- Hides the screws in the face of a robot joint's cap, and keeps dirt out of their wells.
- Everything is measured from the centre of the face.
- The face is a flat rounded square, 96 mm across up to its rounded edge, with a dish 68 mm across in the middle. A bed will be moulded into the flat to suit this part, up to 1.2 mm deep.
- Three screw wells, 6.2 mm wide, lie evenly spaced on an 82 mm circle, one of them toward the middle of a side.
- It is taken off whenever the cap is opened, and replaced.
- No load beyond wiping and scuffs.
- 2,400 a year.

The part is flat and gets thrown away at service, so it should need no mould. I die-cut it from 1 mm self-adhesive polycarbonate sheet: stiff enough to bridge a 6.2 mm well, and it peels off in one piece.

It is a rounded-square ring, 94.5 mm outside and 70.5 inside, with the same corner shape as the face. In a bed of 95 and 70 mm that leaves 0.25 mm all round, and the bed keeps a thin rim toward the face's edge and the dish. Sunk 1 mm, the ring lies flush and has no edge to catch on.

The ring is 12 mm wide and covers all three wells. The closest place is toward the dish at two of them, where the overlap is only a few tenths of a millimetre, so it has to be stuck on centrally.

CAD program (FreeCAD, mm):

```python
"""Cap bezel. z = 0 is its sticky underside, 1 mm below the cap's face; z points out of the cap."""

import FreeCAD as App
import Part
from FreeCAD import Vector

CAP_EDGE = 3
SQUARISH = 1.2
BEZEL = 1

FACE = 102  # the cap's rounded square
DISH = 68


def quarters(across):
    """Corner points of the four conic quarters of a circle or rounded square."""
    a = across / 2
    return [[Vector(x, y, 0), Vector(x - y, x + y, 0), Vector(-y, x, 0)] for x, y in ((a, 0), (0, a), (-a, 0), (0, -a))]


def rounded_square(across, fullness=SQUARISH):
    edges = []
    for quarter in quarters(across):
        curve = Part.BezierCurve()
        curve.setPoles(quarter)
        curve.setWeight(2, fullness)
        edges.append(curve.toShape())
    return Part.Face(Part.Wire(edges))


BEZEL_ACROSS = (FACE - 2 * CAP_EDGE - 1, DISH + 2)

bezel = rounded_square(BEZEL_ACROSS[0] - 0.5).extrude(Vector(0, 0, BEZEL))
bezel = bezel.cut(rounded_square(BEZEL_ACROSS[1] + 0.5).extrude(Vector(0, 0, BEZEL)))

result = bezel
Part.show(result)
```
